This link of a robot joins the roll joint to the wrist, and houses both wrist motors.

Datum: neck face, x = 0 on the roll axis. The wrist axis crosses at x = 634.
- Neck: mating flange 152 across, spigot 54 × 4, six M10 threads on a 72 circle (first at 30°), 6 mm dowel at radius 44 (0°, level with the axis, on the side where the x = 389 motor's plate seats); leads come through a 44 bore, and a clip with an M5 screw holds them on the other plate's seat, at x = 219 and 39 above the axis.
- Wrist: 96 wide, with a 110 front ring; its tool end sweeps radius 125, 130° each way. Each side has an 86 spigot and a 102 flange with twelve M4 on a 94 circle, seated 61 from the mid-plane. The wrist's zero notch, 5 wide, is on top, on the side of the x = 389 motor's plate, and needs its match in that cheek.
- Motors: 60 square, up to 132 long, lying across at x = 286.5 and 389, on opposite sides. Their 84 × 90 plates seat 56 from the mid-plane and slide 14 forward, 3 back, each on four M5 screws 50 × 76 apart.
- Covers: joint faces 72 from the mid-plane, eleven M4 each.
- Width up to 210.
- 1100 N m bending at the neck, peak.
- Coolant spray. 400 yearly.

A hollow link with a fork at one end and motors inside can't be milled from solid sensibly. It is sand cast in A356 with two cores, one for the motor room and one for the fork's gap.

The neck starts round, to match its flange, and grows into a flat-sided box for the motors. The walls are about 7 mm above and below. In the hollow neck, 1100 N m gives about 10 MPa, so stiffness and casting set the wall, not strength.

The motors' windows open both sides, and solid rails beside them carry the plate screws. The cheeks are 12 mm thick at the bores. Both are bored and faced inside in one set-up, so that the wrist's two supports line up. The gap is 114 mm wide, 2 mm clear of the front ring on each side.

The neck screws have their heads inside, against an 18 mm wall. Six M22 threaded holes through the fork's root, in line with them, let a long driver in and are plugged afterwards against coolant.

The model, in FreeCAD:

```python
"""Forearm. x runs along the roll axis (J4) from the elbow axis (J3), so the neck face, the brief's datum, lies at x = 269 and the wrist axis (J5) at x = 903. y runs across, along the wrist axis, and z up. J6 turns the tool."""

import math
import FreeCAD as App
import Part
from FreeCAD import Vector

FORE_L = 903  # J3 to the wrist centre, along J4
STOCK = 3  # machining stock on the castings
DRAFT = 1.5
SLOPE = math.tan(math.radians(DRAFT))
NECK_R = 76
FORE_X = 269
FORE_H, FORE_W, CHEEK_Y = 62, 85, 72  # half height, half width, face of the covers
FORE_ROWS = [(FORE_X - STOCK - 1, 76, 76, 2), (300, 75, 76, 2.05), (340, 71, 79, 2.5), (385, 66.5, 83, 3.6), (430, 63.5, FORE_W, 5.5), (520, FORE_H, FORE_W, 8)]  # x, half height, half width, fullness
COVER_X = 431
FORK_X, FORK_HALF, PIVOT_Y, PIVOT_R = 778, 57, 49, 54  # root and inner faces of the fork, pivot bosses
FORK_WALL = 14
FORK_BOSS = (20, 5, 11)  # at the foot of the root: diameter, rise, height
TIP_X = FORE_L + 3  # centre of the round end of the fork


def at_x(x, way=1):
    return App.Placement(Vector(x, 0, 0), App.Rotation(Vector(0, way, 0), Vector(0, 0, 1), Vector(way, 0, 0), "ZXY"))


def at_y(y, way=-1, x=0):
    return App.Placement(Vector(x, y, 0), App.Rotation(Vector(-way, 0, 0), Vector(0, 0, 1), Vector(0, way, 0), "ZXY"))


def pos(x, y, z=0):
    return App.Placement(Vector(x, y, z), App.Rotation())


def polar(r, angle, x=0, y=0):
    return (x + r * math.cos(math.radians(angle)), y + r * math.sin(math.radians(angle)))


def ring(pcd, count, start=0):
    return [polar(pcd / 2, start + 360 * k / count) for k in range(count)]


def corners(a, b):
    return [(a, b), (-a, b), (-a, -b), (a, -b)]


def spline(points, start, end):
    """A cubic spline through the points, one unit of its parameter apart, with the given derivatives at its ends."""
    last = len(points) - 1
    rates = [start, *((b - a) * 0.5 for a, b in zip(points, points[2:])), end]
    for _ in range(40):
        for i in range(1, last):
            rates[i] = ((points[i + 1] - points[i - 1]) * 3 - rates[i - 1] - rates[i + 1]) * 0.25
    inner = [points[i] * 2 - points[i + 1] + (rates[i] * 2 + rates[i + 1]) * (1 / 3) for i in range(1, last)]
    poles = [points[0], points[0] + start * (1 / 3), *inner, points[-1] - end * (1 / 3), points[-1]]
    curve = Part.BSplineCurve()
    curve.buildFromPolesMultsKnots(poles, [4] + [1] * (last - 1) + [4], [float(k) for k in range(last + 1)], False, 3)
    return curve.toShape()


def section(plane, half, high, n, lean=0):
    """A closed, full outline: half wide, and high above and below its middle. n is 2 for an ellipse, 8 for nearly square; lean is its draft."""
    fine = []
    for k in range(401):
        c, s = math.cos(k * math.pi / 400), math.sin(k * math.pi / 400) * (0 < k < 400)
        u = half * s ** (2 / n)
        fine.append(Vector(u, math.copysign((high - lean * u) * abs(c) ** (2 / n), c), 0))
    run = [0]
    for a, b in zip(fine, fine[1:]):
        run.append(run[-1] + (b - a).Length)
    step = run[-1] / 20
    points = [fine[0]]
    for k in range(1, 20):
        s = run[-1] * k / 20
        i = sum(r <= s for r in run) - 1
        points.append(fine[i] + (fine[i + 1] - fine[i]) * ((s - run[i]) / (run[i + 1] - run[i])))
    points.append(fine[-1])
    sides = []
    for side in (1, -1):
        start, end = [Vector(side * way, -lean, 0).normalize() * step for way in (1, -1)]
        sides.append(spline([Vector(side * p.x, p.y, 0) for p in points], start, end))
    return Part.Wire(sides).transformed(plane.toMatrix())


def even(rows, count):
    """Rows at even steps, on curves that pass through the given rows and never overshoot them."""
    steps = [b[0] - a[0] for a, b in zip(rows, rows[1:])]
    rates = [[(v - u) / h for u, v in zip(a, b)] for a, b, h in zip(rows, rows[1:], steps)]
    slopes = [rates[0], *([2 * p * q / (p + q) if p * q > 0 else 0 for p, q in zip(a, b)] for a, b in zip(rates, rates[1:])), rates[-1]]
    out = []
    for i in range(count):
        s, k = i * sum(steps) / (count - 1), 0
        while k < len(steps) - 1 and s > steps[k]:
            s, k = s - steps[k], k + 1
        t, h = s / steps[k], steps[k]
        out.append([(1 + 2 * t) * (1 - t) ** 2 * a + t * (1 - t) ** 2 * h * p + t * t * (3 - 2 * t) * b + t * t * (t - 1) * h * q
                    for a, b, p, q in zip(rows[k], rows[k + 1], slopes[k], slopes[k + 1])])
    return out


def rounded(width, depth, r):
    """A rectangle with round corners, centred on the origin."""
    centres = corners(width / 2 - r, depth / 2 - r)
    edges = []
    for k, (x, y) in enumerate(centres):
        edges.append(Part.makeCircle(r, Vector(x, y, 0), Vector(0, 0, 1), 90 * k, 90 * k + 90))
        start, end = polar(r, 90 * k + 90, x, y), polar(r, 90 * k + 90, *centres[(k + 1) % 4])
        edges.append(Part.makeLine(Vector(*start, 0), Vector(*end, 0)))
    return Part.Wire(edges)


def boss(plane, d, height, draft=DRAFT):
    """A round boss on a plane, d across at its top."""
    return Part.makeCone(d / 2 + height * math.tan(math.radians(draft)), d / 2, height).transformed(plane.toMatrix())


def block(plane, width, depth, height, r=3, draft=DRAFT):
    """A pad with round corners on a plane, width by depth at its top."""
    grow = height * math.tan(math.radians(draft))
    foot = rounded(width + 2 * grow, depth + 2 * grow, r + grow).transformed(plane.toMatrix())
    top = rounded(width, depth, r).transformed((plane * pos(0, 0, height)).toMatrix())
    return Part.makeLoft([foot, top], True, True)


def outline(points):
    """The face inside a polygon."""
    return Part.Face(Part.makePolygon(points + points[:1]))


def turned(half):
    """A solid turned about z, from the radii and heights of its half outline."""
    return outline([Vector(r, 0, z) for r, z in half]).revolve(Vector(0, 0, 0), Vector(0, 0, 1), 360)


PITCH = {3: 0.5, 4: 0.7, 5: 0.8, 6: 1, 8: 1.25, 10: 1.5, 12: 1.75}
CLEAR = {3: 3.4, 4: 4.5, 5: 5.5, 6: 6.6, 8: 9, 10: 11, 12: 13.5}
LEAD_IN = 0.5
NOTCH_W, NOTCH_L, NOTCH_DEPTH = 5, 10, 2.5  # zero marks. At zero the two notches of an axis lie in one plane, and a gauge plate drops into both


def mill(plane, size, height, mouth=0):
    """A milled face, seat or pocket. Its floor lies on the plane, and the metal is taken away up to the height above it.

    size is a diameter, or (length, width, corner radius); mouth is the height of the rim that takes a lead-in chamfer."""
    if isinstance(size, tuple):
        tool = Part.Face(rounded(*size)).extrude(Vector(0, 0, height))
    else:
        r, lead, top = size / 2, [], height
        if mouth:
            lead = [(r, mouth - LEAD_IN), (r + LEAD_IN, mouth), (r + LEAD_IN, mouth + 0.1), (r, mouth + 0.1)]
            top = max(height, mouth + 0.2)
        tool = turned([(0, 0), (r, 0), *lead, (r, top), (0, top)])
    return tool.transformed(plane.toMatrix())


def notch(face, y, length):
    """A zero mark, milled length deep into a face, at its rim. The rim lies at y from the face's origin."""
    return mill(face * pos(0, y + math.copysign(NOTCH_L / 2 - NOTCH_DEPTH, y), -length), (NOTCH_W, NOTCH_L, NOTCH_W / 2 - 0.1), length)


def drill(plane, spots, d, depth, pitch=0, through=False):
    """Holes of one size that start on the plane."""
    if through:
        end = [(d / 2, -depth - 0.2), (0, -depth - 0.2)]
    elif pitch:
        core = round((d - pitch) * 10 + 0.01) / 10
        drilled = depth + math.ceil(2 * pitch)
        point = 0.18  # length of the drill's point, in diameters
        end = [(d / 2, -depth), (core / 2, -depth), (core / 2, -drilled), (0, -drilled - core * point)]
    else:
        end = [(d / 2, -depth), (0, -depth)]
    tool = turned([(0, 0.2), (d / 2, 0.2)] + end)
    return [tool.transformed((plane * pos(*spot)).toMatrix()) for spot in spots]


def tapped(plane, spots, m, depth, through=False, pitch=0):
    return drill(plane, spots, m, depth, pitch or PITCH[m], through)


def clearance(plane, spots, m, depth):
    return drill(plane, spots, CLEAR[m], depth, through=True)


def dowelled(plane, spots, d, depth):
    return drill(plane, spots, d, depth)


def forearm_skin():
    wires = [section(at_x(x), w, h, n, SLOPE * min(1, n - 2)) for x, h, w, n in even(FORE_ROWS, 14)]
    straight = Part.Face(wires[-1])
    end_x = FORE_ROWS[-1][0]
    reach = Vector(TIP_X - end_x, 0, 0)
    upper = straight.common(Part.makeBox(2, 200, 100, Vector(end_x - 1, -100, 0))).Faces[0]
    tip = upper.translated(reach).revolve(Vector(TIP_X, 0, 0), Vector(0, 1, 0), 180)
    return Part.makeLoft(wires, True, False, False, 8).fuse([straight.extrude(reach), tip])


NECK_PILOT = 54
NECK_BORE = 48
NECK_HOLES = ring(72, 6, 30)
NECK_DOWEL = [(44, 0)]
NECK_WALL = 18
ACCESS = (22, 10, 10)  # the neck screws go in and are tightened through the root of the fork; its plugs: thread, length, socket
BELT_PITCH = 5
MOTOR_TEETH = 20
BELTS = {"J5": (160, 22), "J6": (120, 24)}  # teeth of the belt and of the driven pulley


def pitch_radius(teeth):
    return teeth * BELT_PITCH / 2 / math.pi


def belt_span(joint):
    """The distance between the pulleys, and the slant of the belt's runs."""
    teeth, driven = BELTS[joint]
    r1, r2, span = pitch_radius(MOTOR_TEETH), pitch_radius(driven), 300
    for _ in range(5):
        slant = math.asin((r1 - r2) / span)
        span = (teeth * BELT_PITCH - r1 * (math.pi + 2 * slant) - r2 * (math.pi - 2 * slant)) / 2 / math.cos(slant)
    return span, slant


MOTOR_X = {joint: FORE_L - belt_span(joint)[0] for joint in BELTS}
LEDGE_Y, BAY, BAY_X, WINDOW_H = 56, (280, 92), 605, 66  # the seats of the motor plates
PLATE_SLOTS = corners(25, 38)
SLACKEN, TAKE_UP = 14, 3  # the motor plate's travel toward the wrist, to slip the belt over the pulley's flanges, and away from it, to tension the belt
PLATE_SCREWS = [(x + (SLACKEN - TAKE_UP) / 2, y) for x, y in PLATE_SLOTS]
FORE_CLIP, FORE_CLIP_AT = (15, 12, 5), (488, 39)  # it holds the wrist leads on the near seat, beyond their loop: diameter, width, screw; x and z
CHEEK_BORE, CHEEK_SEAT, CHEEK_RECESS, CHEEK_HOLES = 86, 61, 103, ring(94, 12, 15)
CHEEK_POCKET = (730, 842, 64)  # from, to, floor
COVER_PITCH = 105
COVER_HOLES = [(440 + COVER_PITCH * k, z) for k in range(5) for z in (-51, 51)] + [(FORE_L + 56, 0)]
FORE_ROOM = [(FORE_X + NECK_WALL + STOCK, 67, 67, 2), (340, 64, 70, 2.4), (385, 60, 73, 3.2), (420, 57, 66, 4), (455, 55, 62, 4.6), (490, 55, 50, 6), (520, 55, 46, 6)]  # as FORE_ROWS
SIDES = {"near": (-1, "J5"), "far": (1, "J6")}


def side_spots(way, spots):
    return [(-way * x, z) for x, z in spots]


FORE_CUTS = [
    mill(at_x(FORE_X, -1), 2 * NECK_R + 8, STOCK + 1),  # neck face
    mill(at_x(FORE_X + 5, -1), NECK_PILOT, 5, mouth=5),  # neck pilot
    mill(at_x(FORE_X + NECK_WALL + STOCK + 1, -1), NECK_BORE, NECK_WALL + STOCK - 4),  # neck bore
    mill(at_x(FORE_X + NECK_WALL), 94, 6),  # neck screw face
    notch(at_y(CHEEK_Y, 1, FORE_L), FORE_H - 2, CHEEK_Y - FORK_HALF + 1),  # J5 zero mark
]
for way, _ in SIDES.values():
    FORE_CUTS += [
        mill(at_y(way * CHEEK_Y, way, (COVER_X + 70 + FORE_L + FORE_H) / 2), (FORE_L + FORE_H - COVER_X - 66, 2 * FORE_H, 1), STOCK + 1),  # cover face
        mill(at_y(way * CHEEK_Y, way, COVER_X + 36), (72, 150, 11), 15),  # cover step
        mill(at_y(way * LEDGE_Y, way, BAY_X), (*BAY, 7), CHEEK_Y - LEDGE_Y),  # motor bay
        mill(at_y(way * CHEEK_SEAT, way, FORE_L), CHEEK_RECESS, CHEEK_Y - CHEEK_SEAT),  # flange recess
        mill(at_y(way * (PIVOT_Y - STOCK - 1), way, FORE_L), CHEEK_BORE, CHEEK_SEAT - PIVOT_Y + STOCK + 1, mouth=CHEEK_SEAT - PIVOT_Y + STOCK + 1),  # cheek bore
        mill(at_y(way * PIVOT_Y, -way, FORE_L), 2 * PIVOT_R + 6, 6),  # pivot face
    ]

FORE_HOLES = [
    clearance(at_x(FORE_X, -1), NECK_HOLES, 10, NECK_WALL),  # neck screws
    dowelled(at_x(FORE_X, -1), side_spots(1, NECK_DOWEL), 6, 10),  # neck dowel
    tapped(at_x(FORK_X + 9), NECK_HOLES, ACCESS[0], FORK_WALL + 9, True, 1.5),  # access holes
    tapped(at_y(-LEDGE_Y), [FORE_CLIP_AT], FORE_CLIP[2], 12, True),  # lead clip
]
for way, joint in SIDES.values():
    FORE_HOLES += [
        tapped(at_y(way * CHEEK_Y, way), side_spots(way, COVER_HOLES), 4, 9),  # cover screws
        tapped(at_y(way * LEDGE_Y, way, MOTOR_X[joint]), side_spots(way, PLATE_SCREWS), 5, 16, True),  # motor plate screws
        tapped(at_y(way * CHEEK_SEAT, way, FORE_L), CHEEK_HOLES, 4, 8.1),  # flange screws
    ]


def forearm_body():
    neck_x = FORE_X - STOCK - 0.5
    shapes = [[(neck_x, 0), (neck_x + 2, 100), (neck_x - 15, 100), (neck_x - 15, -100), (neck_x + 2, -100)]]  # draft in the stock on the neck
    for way in (-1, 1):  # where the covers go
        shapes.append([(COVER_X + 4, way * (CHEEK_Y + STOCK)), (1000, way * (CHEEK_Y + STOCK)), (1000, way * 100), (COVER_X + 2, way * 100)])
    body = forearm_skin()
    for points in shapes:
        body = body.cut(outline([Vector(x, y, -80) for x, y in points]).extrude(Vector(0, 0, 160)))
    return body


def forearm_rooms():
    """The motor room with its windows, and the gap of the fork."""
    wires = [section(at_x(x), w, h, n) for x, h, w, n in even(FORE_ROOM, 12)]
    parts = [
        Part.Face(wires[-1]).extrude(Vector(FORK_X - FORK_WALL - FORE_ROOM[-1][0], 0, 0)),
        boss(at_x(FORE_X + 30, -1), NECK_BORE - 6, 70, draft=0.1),
    ]
    for way in (-1, 1):
        parts += [
            block(at_y(0, way, BAY_X), BAY[0] - 12, WINDOW_H, LEDGE_Y + STOCK, r=8, draft=0),
            block(at_y(way * (LEDGE_Y + STOCK), way, BAY_X), BAY[0] - 8, BAY[1] - 8, 45, r=6),
            block(at_y(way * CHEEK_POCKET[2], way, (CHEEK_POCKET[0] + CHEEK_POCKET[1]) / 2), CHEEK_POCKET[1] - CHEEK_POCKET[0], WINDOW_H + 8, 39, r=10),
            block(at_y(0, way, FORK_X - FORK_WALL - 19), 36, WINDOW_H - 2, 103, r=8, draft=0.5),
        ]
    room = Part.makeLoft(wires, True, False, False, 8)
    for part in parts:
        room = room.fuse(part)

    gap = Part.Face(rounded(300, 2 * FORK_HALF, 40)).extrude(Vector(0, 0, 180)).translated(Vector(FORK_X + 150, 0, -90))
    d, rise, height = FORK_BOSS
    gap = gap.cut(Part.makeCylinder(d / 2, height + 1, Vector(FORK_X + rise - d / 2, 0, -FORE_H - 1)))
    for way in (-1, 1):
        gap = gap.cut(boss(at_y(way * (FORK_HALF + 1), -way, FORE_L), 2 * PIVOT_R, FORK_HALF + 1 - PIVOT_Y + STOCK, draft=8))
        gap = gap.fuse(boss(at_y(0, way, FORE_L), CHEEK_BORE - 8, CHEEK_SEAT + STOCK, draft=0.6))
        gap = gap.fuse(boss(at_y(way * (CHEEK_SEAT + STOCK), way, FORE_L), CHEEK_RECESS - 8, 41))
    return room, gap


forearm = forearm_body()
for space in forearm_rooms():
    forearm = forearm.cut(space)
for tool in FORE_CUTS:
    forearm = forearm.cut(tool)
forearm = forearm.removeSplitter()
for tools in FORE_HOLES:
    forearm = forearm.cut(tools)

result = forearm
Part.show(result)
```
